A heated cabinet for Petri dishes hangs on the back wall of an anaerobic workspace. We need its outer casing: front and sides. Datum: middle of the lower front edge; y runs to the back, z up.

1. The wall is at y = 230 mm, with M5 studs at x = ±403, z = 50 and 360 mm.
2. A welded inner tub opens to the front, 714 mm wide, from z = 30 to 396 mm. Its edges join the back of the casing's front.
3. Heaters, insulation and terminals round the tub reach x = ±373 and z = 14 to 408 mm. The heaters are fitted from above and below.
4. Two panels then close top and bottom, held by 4.2 mm tapping screws at y = 50 and 180 mm.
5. A 12 mm rubber buffer is stuck on the front at x = -131, z = 12 mm.
6. Everything hung on the wall weighs about 330 N, dishes included, centred 115 mm from it.
7. It is wiped daily with mild disinfectant. We build 100 a year.

Heaters go in from above and below, so the casing is a U-shaped wrap, open at top and bottom. One 1.21 mm stainless 304 blank is laser-cut and bent four times: two sides, and two flanges turned outward against the wall. Stainless welds directly to the tub; white powder coat follows.

The front opening is cut to the tub's inside size, 714 x 366 mm, so the tub's edges butt against the back of the sheet and are welded there. A width of 776 mm leaves 14 mm beside the terminals for cables. The 30 mm border under the opening takes the buffer.

The 26 mm flanges bring the studs outside the casing, where a socket reaches them. Their 7 mm holes give M5 studs 806 mm apart 1 mm of play all round. But they are too wide for bare M5 nuts, whose flat face is only about 6.9 mm across, so each nut goes on a large stainless M5 washer, 15 mm across, which still covers the hole by 3 mm when the stud stands right at one side. Sheet, washer and nut take 1.21 + 1.2 + 4.7 = 7.1 mm of the stud. The load pulls each upper stud with only 330 x 115/360/2 = 53 N.

Eight 5.2 mm holes, 13 mm from the top and bottom edges, pass the panels' screws.

CAD program (FreeCAD, mm):

```python
"""Rear case."""

import math

import FreeCAD as App
import Part
from FreeCAD import Vector

LINER_T = 1.21
TAPPING_CLEAR = 5.2
CASE_W = 776
CASE_D = 230
CASE_H = 410
LINER_W = 714
LINER_H = 366
LINER_Z = 30
HANDS = (1, -1)
X, Y, Z = Vector(1, 0, 0), Vector(0, 1, 0), Vector(0, 0, 1)


def beside(points, distance):
    """A polyline moved to its left."""
    lefts = [Z.cross(b - a).normalize() for a, b in zip(points, points[1:])]
    return [p + (m + n) * (distance / (1 + m.dot(n)))
            for p, m, n in zip(points, lefts[:1] + lefts, lefts + lefts[-1:])]


LID_HOLES = [Vector(s * CASE_W / 2, y, z) for z in (13, CASE_H - 13) for s in HANDS for y in (50, 180)]
CASE_STUDS = [Vector(s * (CASE_W / 2 + 15), CASE_D, z) for s in HANDS for z in (50, 360)]  # 15 mm washers under the nuts


def round_corner(before, point, after, radius):
    """The start, middle and end of the arc that rounds a corner."""
    a, b = (before - point).normalize(), (after - point).normalize()
    half = a.getAngle(b) / 2
    middle = (a + b).normalize() * (radius / math.sin(half) - radius)
    reach = radius / math.tan(half)
    return point + a * reach, point + middle, point + b * reach


def folded(points, length, t):
    """A folded sheet that lies left of the points; inside radii are one thickness."""
    near, far = [Vector(*p) for p in points], beside([Vector(*p) for p in points], t)
    near_radii, far_radii = [0], [0]
    for a, b, c in zip(near, near[1:], near[2:]):
        turns_left = (b - a).cross(c - b).z > 0
        near_radii.append(2 * t if turns_left else t)
        far_radii.append(t if turns_left else 2 * t)
    near_radii.append(0)
    far_radii.append(0)

    corners = near + far[::-1]
    radii = near_radii + far_radii[::-1]
    edges = []
    last = corners[-1]
    for i, (corner, r) in enumerate(zip(corners, radii)):
        if r:
            start, middle, end = round_corner(corners[i - 1], corner, corners[i + 1], r)
            edges.append(Part.LineSegment(last, start).toShape())
            edges.append(Part.Arc(start, middle, end).toShape())
            last = end
        else:
            edges.append(Part.LineSegment(last, corner).toShape())
            last = corner
    return Part.Face(Part.Wire(edges)).extrude(Z * length)


def pierce(where, d, axis, reach=7):
    return [Part.makeCylinder(d / 2, 2 * reach, p - axis * reach, axis) for p in where]


x, y = CASE_W / 2, CASE_D - LINER_T
case = folded([(-x - 26, y, 0), (-x, y, 0), (-x, 0, 0), (x, 0, 0), (x, y, 0), (x + 26, y, 0)], CASE_H, LINER_T)
opening = Part.makeBox(LINER_W, 14, LINER_H, Vector(-LINER_W / 2, -7, LINER_Z))
case = case.cut([opening] + pierce(LID_HOLES, TAPPING_CLEAR, X) + pierce(CASE_STUDS, 7, Y))

result = case
Part.show(result)
```
